Behind the 3 mm steel slope of a robot's spinning conical shell, a backing is wanted that supports the skin against blows without adding more than 5 kg. The slope falls at 43° from the horizontal; measured on its outside, the skin is free from 305 to 535 mm radius. The backing may stand up to 15 mm off it, and where it is more than 3 mm off it may reach in to 288 mm from the axis. Sixteen rows of seven 5 mm rivets, at radii from 352 to 514 mm, and eight M10 bolts, four at 322 mm and four at 505 mm, go through both; the shell turns at 600 rpm, and one backing is needed each year.

The 5 kg limit settles the material. Over this slope, 2 mm of aluminium weighs about 0.81 m² × 2 mm × 2,680 kg/m³ = 4.3 kg. Steel of that mass would be some 0.7 mm thick and add little behind a 3 mm skin.

I use 5052-H32, which forms well, and spin it as a plain cone to lie flat against the steel. A single former serves, and no joint interrupts the backing.

It covers radii from 308 to 528 mm. The lowest rivets are close to the bottom edge and hold it. The top edge stands well above the first rivets, with only four bolts near it, so it gets a 16 mm lip turned inwards to stiffen it.

The rivet holes are 5.2 mm and the bolt holes 11 mm, placed to match the skin.

The model, in build123d:

```python
"""Liner. A spun backing that the rivets hold to the slope; its lip stiffens its upper edge."""

from math import atan2, degrees, radians, tan
from build123d import *

RIM_D = 1100
TOP_D = 500
KNEE_Z = 40
TOP_Z = 320
SKIN, SKIN_RADIUS = 3, 12
SLOPE = degrees(atan2(TOP_Z - KNEE_Z, (RIM_D - TOP_D) / 2))
LINER_T, LINER_RS, LINER_LIP = 2, (308, 528), 16
STUDS = 8
STUD_ANGLE = 40.5
SLOPE_BOLT_ANGLE = STUD_ANGLE - 180 / STUDS
SEAMS = 4
SEAM_ANGLE = SLOPE_BOLT_ANGLE
SEAM_WASHER_R = 322
RIM_BOLT_R, RIM_BOLT_ANGLE = 505, SEAM_ANGLE + 14
RIVET_ROWS = 16
RIVETS = 7
RIVET_R = 352
RIVET_STEP = 27
RIVET_TWIST = 3.5
RIVET_ANGLE = SEAM_ANGLE - 1.5 * RIVET_TWIST  # each strip welded on the skin's outside, at SEAM_ANGLE, passes midway between two rivets


def outline(points, plane=Plane.XY):
    """A polygon; a third number rounds that corner."""
    with BuildSketch(plane) as sketch:
        with BuildLine():
            Polyline(*[p[:2] for p in points], close=True)
        make_face()
        for radius in {p[2] for p in points if len(p) > 2 and p[2]}:
            corners = [Vector(p[:2]) for p in points if len(p) > 2 and p[2] == radius]
            fillet([v for v in sketch.vertices() if any((Vector(v) - c).length < 1e-4 for c in corners)], radius)
    return sketch.sketch


def sheet_section(path, t, radius):
    """The section of bent sheet in the XZ plane. One face follows the path, the metal lies to its left; radius is the inner one."""
    points = [Vector(p) for p in path]
    ways = [(b - a).normalized() for a, b in zip(points, points[1:])]
    near, far = [], []
    for k, p in enumerate(points):
        a, b = ways[max(k - 1, 0)], ways[min(k, len(ways) - 1)]
        q, turn = p + Vector(-a.Y - b.Y, a.X + b.X) * (t / (1 + a.dot(b))), a.cross(b).Z
        bent = abs(turn) > 1e-6
        near.append((p.X, p.Y, bent * (radius + t * (turn > 0))))
        far.append((q.X, q.Y, bent * (radius + t * (turn < 0))))
    return outline(near + far[::-1], Plane.XZ)


def cone_z(r):
    return TOP_Z - (r - TOP_D / 2) * tan(radians(SLOPE))


def on_slope(r, angle):
    """A place on the cone's outside: z stands square to it, x runs down the slope."""
    return Rot(0, 0, angle) * Pos(r, 0, cone_z(r)) * Rot(0, SLOPE, 0)


def under_skin(r, depth):
    place = (on_slope(r, 0) * Pos(0, 0, -depth)).position
    return place.X, place.Z


LINER_TOP, LINER_FOOT = (under_skin(r, SKIN + LINER_T) for r in LINER_RS)
LINER_PATH = [(LINER_TOP[0] - LINER_LIP, LINER_TOP[1]), LINER_TOP, LINER_FOOT]
RIVET_PLACES = [on_slope(RIVET_R + RIVET_STEP * j, RIVET_ANGLE + 360 * k / RIVET_ROWS + RIVET_TWIST * j) for k in range(RIVET_ROWS) for j in range(RIVETS)]
SEAM_TURNS = [Rot(0, 0, 360 * k / SEAMS) for k in range(SEAMS)]
SEAM_WASHER_PLACES = [turn * on_slope(SEAM_WASHER_R, SEAM_ANGLE) for turn in SEAM_TURNS]
RIM_BOLT_PLACES = [turn * on_slope(RIM_BOLT_R, RIM_BOLT_ANGLE) for turn in SEAM_TURNS]

with BuildPart() as part:
    revolve(sheet_section(LINER_PATH, LINER_T, SKIN_RADIUS - LINER_T), Axis.Z)
    with Locations(SEAM_WASHER_PLACES + RIM_BOLT_PLACES):
        Hole(5.5, 10)
    with Locations(RIVET_PLACES):
        Hole(2.6, 10)

result = part.part
```
